This part closes a servo motor's rear and ties bearing, brake and connectors together. Positions run rearward from the motor's mounting face; "up" is the connector side.

- Motor housing: bore 52, ends at 81, M2 threads at ±26.7 across, ±14.6 up. Sealed joint.
- Bearing 8 x 22 x 7 from 92, with a 0.8 mm wave washer behind.
- Brake: seat at 104, pilot bore 20, three M3 screws at radius 16.5 (90°, 210°, 330°; up is 90°). A 47 mm holder is centred round it up to 107.
- Cap: meets at 109.5, spigot 51, with an O-ring; M2 screws at ±14.6 across, ±26.7 up.
- Two connectors, 25 mm square, centres 28.5 mm apart at 95.1, seated 29 mm above the axis; M2 screws on a 19.8 mm square.
- Leads pass from the connectors forward to the winding and backward past the brake. One M3 earth screw, reached from the front.
- Brake torque 1.4 Nm. IP54. 2,000 a year.

Leads must turn from two connectors toward both ends of the motor, through a part only 34 mm long. Those ways are cored in an A380 die casting, with a slide for the connector pad; fits are turned afterwards and masked for painting.

The pad is 54 mm wide and flat on top. Under each connector an 11 x 15 mm opening leads into a ring-shaped room round the bearing's hub. From there two slots, 4 x 11 mm, pass backward through the 3.5 mm wall that carries the brake.

Bosses on that wall give depth to the three M3 brake threads and to the earth screw, which sits at 17 mm radius so that its terminal clears the hub. A 51.96 mm spigot with an O-ring groove enters the motor housing, and four 3 mm ears take its screws. Bearing seat, brake pilot and the 47 mm bore are turned about one axis. Two cored holes thin the heavy corners of the foot, opposite the pad.

The part in FreeCAD (millimetres):

```python
"""Rear housing."""

import FreeCAD as App
import Part
from FreeCAD import Vector
from math import acos, atan2, cos, degrees, hypot, pi, radians, sin, sqrt, tan

LEAD = 0.3  # lead-in chamfer
SLIP = 0.04  # a pilot is this much under its bore
PITCH = {2: 0.4, 2.5: 0.45, 3: 0.5, 4: 0.7, 5: 0.8}
CLEAR = {2: 2.4, 2.5: 2.7, 3: 3.4, 4: 4.5}
BEARINGS = {"608": (8, 22, 7), "6000": (10, 26, 8), "6003": (17, 35, 10), "6203": (17, 40, 12), "6904": (20, 37, 9)}
WAVE_GAP = 0.8  # a wave washer as fitted
GLAND_DEPTH = 1.15
GLAND_WIDTH = 2.1
TAIL_D, TAIL_W = BEARINGS["608"][1:]
FRAME = 58
FLAT = FRAME / 2
CAST_STOCK = 0.4  # on the castings' machined faces
HOUSING_END = 81
REAR_END = 109.5
RIB_HALF = 17.5
CORNER_SCREW = (26.7, 14.6)
CORNER_SCREWS = [(i * CORNER_SCREW[0], j * CORNER_SCREW[1]) for i in (-1, 1) for j in (-1, 1)]
CAP_SCREWS = [(y, x) for x, y in CORNER_SCREWS]
EAR_T = 3
CAP_THREAD = 4
STATOR_D = 52
REAR_R, REAR_DRAFT, REAR_EDGE, SIDE_HALF, PAD_HALF = 29, 0.6, 1.4, 11.5, 27
PAD_ROUND, PAD_THROAT, THROAT_ANGLE, SCALLOP_D = 4, 3.5, 39, 4.4
REAR_SPIGOT, REAR_ROOM_D, REAR_GLAND_AT = 5.5, 46.6, 77.3
REAR_WALL_AT, BRAKE_AT = 100.5, 104
REAR_HUB_D, REAR_HUB_AT, REAR_BEARING_AT, REAR_LIP_D = 27, 91, 92, 17
BOSS_D, BOSS_AT, EARTH_R, EARTH_ANGLE = 7, 94, 17, 168  # the earth terminal and its washer lie clear of the cast hub
WINDOW, WINDOW_R, WINDOW_ANGLES = (4, 11), 20.9, (49, 131)  # ways for the resolver and brake leads
BRAKE_ROOM_D, BRAKE_PILOT_D, BRAKE_PILOT_H = 47, 20, 1.5
CAP_PILOT_D, CAP_PILOT, CAP_GLAND_D, LEAD_HOLE, LEAD_HOLE_FLOOR = 51, 2.5, 54.6, (11, 15, 3), 13
FOOT_CORE, FOOT_CORE_D = (13.6, -25.4), 4
BRAKE_SCREW_R = 16.5
BRAKE_ANGLES = (90, 210, 330)
SOCKET_X, SOCKET_AT, SOCKET_SCREW = 14.25, 95.1, 9.9


def polar(r, angle):
    return r * cos(radians(angle)), r * sin(radians(angle))


def turned(x, y, angle):
    return polar(hypot(x, y), degrees(atan2(y, x)) + angle)


def contour(start, *lands, bore=False):
    """(radius, z) points of a stepped round from its lands (diameter, end[, chamfer]), with every outer corner chamfered."""
    points, way = [], -1 if bore else 1
    for k, (d, end, *size) in enumerate(lands):
        lead = size[0] if size else LEAD
        cuts = [min(lead, max(way * (d - lands[j][0]) / 2, 0)) if 0 <= j < len(lands) else lead for j in (k - 1, k + 1)]
        corners = [(d / 2 - way * cuts[0], start), (d / 2, start + cuts[0]), (d / 2, end - cuts[1]), (d / 2 - way * cuts[1], end)]
        points += corners
        start = end
    return [p for p, q in zip(points, [None] + points) if q is None or hypot(p[0] - q[0], p[1] - q[1]) > 1e-6]


def turn(outer):
    """Revolves an outer contour about the z axis."""
    points = [Vector(r, 0, z) for r, z in outer + [(0, outer[-1][1]), (0, outer[0][1])]]
    section = Part.Face(Part.makePolygon(points + points[:1]))
    return section.revolve(Vector(0, 0, 0), Vector(0, 0, 1), 360)


def ring(outside, inside, start, end):
    at = Vector(0, 0, start)
    return Part.makeCylinder(outside / 2, end - start, at).cut(Part.makeCylinder(inside / 2, end - start, at))


def holes(plane, places, d, depth):
    """Holes that run from the plane against its normal."""
    return [Part.makeCylinder(d / 2, depth, Vector(x, y, -depth)).transformed(plane.toMatrix()) for x, y in places]


def drill_depth(size, thread):
    return thread + 2 * PITCH[size]


def tapped(plane, places, size, thread):
    """Blind threads, with the core hole that runs on below them."""
    return holes(plane, places, size, thread) + holes(plane, places, size - PITCH[size], drill_depth(size, thread))


def facing(z):
    """The plane at that height."""
    return App.Placement(Vector(0, 0, z), App.Rotation())


def belt(circles, z=0):
    """The line that runs anticlockwise round circles (x, y, r); a negative r is a hollow corner."""
    runs = []
    for (x0, y0, r0), (x1, y1, r1) in zip(circles, circles[1:] + circles[:1]):
        lean = (r0 - r1) / hypot(x1 - x0, y1 - y0)
        normal = atan2(y1 - y0, x1 - x0) - (acos(lean) if abs(lean) < 1 - 1e-9 else pi * (lean < 0))
        runs.append((normal, Vector(x0 + r0 * cos(normal), y0 + r0 * sin(normal), z), Vector(x1 + r1 * cos(normal), y1 + r1 * sin(normal), z)))
    edges = []
    for (x, y, r), (come, _, start), (go, end, onward) in zip(circles, runs[-1:] + runs, runs):
        middle = come + ((go - come) % (2 * pi) if r > 0 else -((come - go) % (2 * pi))) / 2
        edges.append(Part.Arc(start, Vector(x + r * cos(middle), y + r * sin(middle), z), end).toShape())
        if (onward - end).Length > 1e-5:
            edges.append(Part.LineSegment(end, onward).toShape())
    return Part.Wire(edges)


def blend(big, corner, r, side):
    """The hollow corner of radius r between the round of radius big and a corner circle."""
    x, y, radius = corner
    apart = hypot(x, y)
    swing = acos((apart**2 + (big + r) ** 2 - (radius + r) ** 2) / (2 * apart * (big + r)))
    return (*polar(big + r, degrees(atan2(y, x) + side * swing)), -r)


def quarter(big, flat, side_half, top_half, edge, hollow):
    """Circles for a quarter of a round that carries a raised flat at its side and one on top."""
    side = (flat - edge, side_half - edge, edge)
    top = (top_half - edge, flat - edge, edge)
    rise = (top_half + hollow, sqrt((big + hollow) ** 2 - (top_half + hollow) ** 2), -hollow)
    return [side, blend(big, side, hollow, 1), (0, 0, big), rise if rise[1] < top[1] else blend(big, top, hollow, -1), top]


def all_round(upper, lower=None):
    """Four quarters from the upper right one, and the lower right one (drawn as an upper) if it differs."""
    lower = lower or upper
    return (upper + [(-x, y, r) for x, y, r in upper[::-1]] + [(-x, -y, r) for x, y, r in lower] + [(x, -y, r) for x, y, r in lower[::-1]])


def grown(circles, by):
    return [(x, y, r + by) for x, y, r in circles]


def drafted(circles, start, end, draft):
    """A prism that has this outline at start and leans in by draft toward end."""
    return Part.makeLoft([belt(circles, start), belt(grown(circles, -abs(end - start) * tan(radians(draft))), end)], True, True)


def rounded_turn(points, radius, corners):
    """Revolves a closed section in which the corners named by their index are rounded."""
    points = [Vector(r, 0, z) for r, z in points]
    bends = []
    for k, p in enumerate(points):
        start = middle = end = p
        if k in corners:
            back = (points[k - 1] - p).normalize()
            ahead = (points[(k + 1) % len(points)] - p).normalize()
            half = back.getAngle(ahead) / 2
            start, end = p + back * (radius / tan(half)), p + ahead * (radius / tan(half))
            middle = p + (back + ahead).normalize() * (radius / sin(half) - radius)
        bends.append((start, middle, end))
    edges = []
    for k, (start, middle, end) in enumerate(bends):
        if k in corners:
            edges.append(Part.Arc(start, middle, end).toShape())
        edges.append(Part.LineSegment(end, bends[(k + 1) % len(bends)][0]).toShape())
    section = Part.Face(Part.Wire(edges))
    return section.revolve(Vector(0, 0, 0), Vector(0, 0, 1), 360)


def rear_shell():
    """The outside of the rear housing as cast: a round with two flats, a foot, the connector pad and four ears."""
    lower = quarter(REAR_R, FLAT - 0.1, SIDE_HALF, RIB_HALF + 0.2, REAR_EDGE + 0.2, 1.2)
    throat = (*polar(REAR_R + PAD_THROAT, THROAT_ANGLE), -PAD_THROAT)
    upper = lower[:3] + [throat, (PAD_HALF - PAD_ROUND, FLAT - 0.6, PAD_ROUND)]
    slope = tan(radians(REAR_DRAFT))
    shell = drafted(grown(all_round(upper, lower), (REAR_END - HOUSING_END) * slope), HOUSING_END, REAR_END + CAST_STOCK, REAR_DRAFT)
    shell = shell.makeFillet(REAR_EDGE, [e for e in shell.Edges if e.BoundBox.ZMin > REAR_END])
    # machined rear face and connector pad
    shell = shell.common(Part.makeBox(2 * FRAME, FRAME + FLAT, REAR_END - HOUSING_END + 1, Vector(-FRAME, -FRAME, HOUSING_END - 1)))
    ears = drafted(all_round([(FLAT - 2, RIB_HALF - 1.8, 2)]), HOUSING_END, HOUSING_END + EAR_T, 2)
    shell = shell.fuse(ears).removeSplitter()
    for x, y in CORNER_SCREWS:  # room for the screws' heads
        shell = shell.cut(Part.makeCone(SCALLOP_D / 2, SCALLOP_D / 2 + 0.3, REAR_END - HOUSING_END, Vector(x, y, HOUSING_END + EAR_T)))
    return shell


BRAKE_SCREWS = [polar(BRAKE_SCREW_R, a) for a in BRAKE_ANGLES]
EARTH = polar(EARTH_R, EARTH_ANGLE)
REAR_FRONT = HOUSING_END - REAR_SPIGOT
SOCKET_SCREWS = [(side * SOCKET_X + i * SOCKET_SCREW, SOCKET_AT + j * SOCKET_SCREW) for side in (-1, 1) for i in (-1, 1) for j in (-1, 1)]
SOCKET_THREAD = 4
PAD = App.Placement(Vector(0, FLAT, 0), App.Rotation(Vector(1, 0, 0), -90))  # its y runs forward


def lead_room():
    """The cored room for the leads, round the rear bearing's hub and the screw bosses."""
    slope = tan(radians(2))
    room = rounded_turn([(0, REAR_FRONT), (REAR_ROOM_D / 2, REAR_FRONT), (REAR_ROOM_D / 2 - (REAR_WALL_AT - REAR_FRONT) * slope, REAR_WALL_AT),
                         (REAR_HUB_D / 2 + 0.5, REAR_WALL_AT), (REAR_HUB_D / 2, REAR_HUB_AT), (0, REAR_HUB_AT)], 1, (2, 3, 4))
    for screw_r, angle in [(BRAKE_SCREW_R, a) for a in BRAKE_ANGLES] + [(EARTH_R, EARTH_ANGLE)]:
        room = room.cut(drafted([(*polar(r, angle), BOSS_D / 2) for r in (REAR_HUB_D / 2, screw_r)], REAR_WALL_AT + 0.5, BOSS_AT, 3))
    return room


def lead_windows():
    windows = []
    for angle in WINDOW_ANGLES:
        ends = [(*turned(WINDOW_R, side * (WINDOW[1] - WINDOW[0]) / 2, angle), WINDOW[0] / 2) for side in (-1, 1)]
        windows.append(drafted(ends, BRAKE_AT, REAR_WALL_AT - 1.5, 3))
    return windows


def lead_holes():
    """The cored ways from the connectors into the room."""
    width, height, r = LEAD_HOLE
    corners = all_round([(width / 2 - r, height / 2 - r, r)])
    ways = []
    for side in (-1, 1):
        outline = [(x + side * SOCKET_X, y - SOCKET_AT, r) for x, y, r in corners]
        ways.append(drafted(outline, 0, LEAD_HOLE_FLOOR - FLAT, 3).transformed(PAD.toMatrix()))
    return ways


def foot_cores():
    """Cored holes that thin the heavy corners of the foot."""
    depth = REAR_WALL_AT + 1 - HOUSING_END
    return [Part.makeCone(FOOT_CORE_D / 2, FOOT_CORE_D / 2 - depth * tan(radians(1.5)), depth, Vector(side * FOOT_CORE[0], FOOT_CORE[1], HOUSING_END))
            for side in (-1, 1)]


REAR_SPIGOT_OUTER = contour(REAR_FRONT, (STATOR_D - SLIP, HOUSING_END + 1, 0.5))[:2] + [((STATOR_D - SLIP) / 2, HOUSING_END)]
REAR_GLAND = (STATOR_D - 2 * GLAND_DEPTH, REAR_GLAND_AT, REAR_GLAND_AT + GLAND_WIDTH)
REAR_FLOOR = REAR_BEARING_AT + TAIL_W + WAVE_GAP
REAR_SEAT = contour(REAR_HUB_AT, (TAIL_D, REAR_FLOOR, 0.5), (REAR_LIP_D, BRAKE_AT + BRAKE_PILOT_H, 0), bore=True)
BRAKE_ROOM = contour(BRAKE_AT, (BRAKE_ROOM_D, REAR_END - CAP_PILOT, 0), (CAP_PILOT_D, REAR_END - GLAND_DEPTH), (CAP_GLAND_D, REAR_END, 0), bore=True)
BRAKE_PILOT = contour(BRAKE_AT - LEAD, (BRAKE_PILOT_D - SLIP, BRAKE_AT + BRAKE_PILOT_H))[1:]

shell, cores = rear_shell(), [lead_room()] + lead_windows() + lead_holes() + foot_cores()
housing = shell.fuse(turn(REAR_SPIGOT_OUTER)).removeSplitter()
housing = housing.cut(ring(STATOR_D + 1, *REAR_GLAND))
housing = housing.cut(turn(BRAKE_ROOM))
housing = housing.fuse(turn(BRAKE_PILOT)).removeSplitter()
for core in cores:
    housing = housing.cut(core)
housing = housing.cut(turn(REAR_SEAT))
drillings = holes(facing(HOUSING_END + EAR_T), CORNER_SCREWS, CLEAR[2], EAR_T)
drillings += tapped(facing(REAR_END), CAP_SCREWS, 2, CAP_THREAD)
drillings += holes(facing(BRAKE_AT), BRAKE_SCREWS + [EARTH], 3, BRAKE_AT - BOSS_AT)
drillings += tapped(PAD, [(x, -z) for x, z in SOCKET_SCREWS if abs(x) < SOCKET_X], 2, SOCKET_THREAD)
drillings += holes(PAD, [(x, -z) for x, z in SOCKET_SCREWS if abs(x) > SOCKET_X], 2, 7)
for drilling in drillings:
    housing = housing.cut(drilling)

result = housing
Part.show(result)
```
